- This part holds a wiper unit to the car body and keeps the motor's hum out of it.
- Datum: middle of the ear's thickness, on the bolt's axis.
- Ear: aluminium, 5 mm thick, with a 16 mm hole that is open to one side through a 13 mm gap. The part goes in through that gap.
- Steel sleeve: 11 mm outside, pushed in after the part is in the ear. It has a 22 mm flange at one end.
- When the M6 bolt is tight, 13 mm remain between the flange and the body's face. The part must fill that height under slight pressure.
- No metal of the ear may touch sleeve, flange or body.
- Outdoors under the cowl: water, ozone, -20 to 90 °C.
- Two in each unit, 200,000 a year.

Rubber isolates the hum, and EPDM stands up to weather and ozone. The part is a spool, moulded round a core pin; it is soft enough to stretch off.

Its waist is 16 mm across and 5 mm high, to fill the ear. Bare, it squeezes through the 13 mm gap. Once the 11 mm sleeve is inside, 2.5 mm of rubber stands on each side and would have to shrink to 1 mm to get out again, so the sleeve locks the part in the ear.

The flanges are 25 mm across, wider than the hole by 4.5 mm all round, and leave 4.5 mm of rubber on each face of the ear. The free height is 14 mm, so the bolt presses it by 1 mm before the sleeve stops it. The bore is 10.4 mm; it stretches on the sleeve and grips it.

The model, in OpenSCAD:

```openscad
// Mount.

$fn = 96;

STRETCH = 0.055;
EAR_T = 5;
MOUNT_D = 25;
MOUNT_H = 14;
WAIST_D = 16;
SLEEVE_D = 11;
MOUNT_BORE = SLEEVE_D * (1 - STRETCH);

FLANGE_T = (MOUNT_H - EAR_T) / 2;
FLANGE_LEAN = atan(0.7 / FLANGE_T);
INNER_RIM_R = 0.5;
OUTER_RIM_R = 1.5;

module flange_side() {
    hull() {
        translate([MOUNT_BORE / 2, EAR_T / 2])
            square([(WAIST_D - MOUNT_BORE) / 2, FLANGE_T]);

        // inner rims of the flanges, then the outer rims
        translate([
            MOUNT_D / 2 - 0.7 - INNER_RIM_R / tan((90 + FLANGE_LEAN) / 2),
            EAR_T / 2 + INNER_RIM_R
        ])
            circle(r = INNER_RIM_R);
        translate([
            MOUNT_D / 2 - OUTER_RIM_R / tan((90 - FLANGE_LEAN) / 2),
            MOUNT_H / 2 - OUTER_RIM_R
        ])
            circle(r = OUTER_RIM_R);
    }
}

module side() {
    translate([MOUNT_BORE / 2, -MOUNT_H / 2])
        square([(WAIST_D - MOUNT_BORE) / 2, MOUNT_H]);
    flange_side();
    mirror([0, 1]) flange_side();
}

rotate_extrude() side();
```
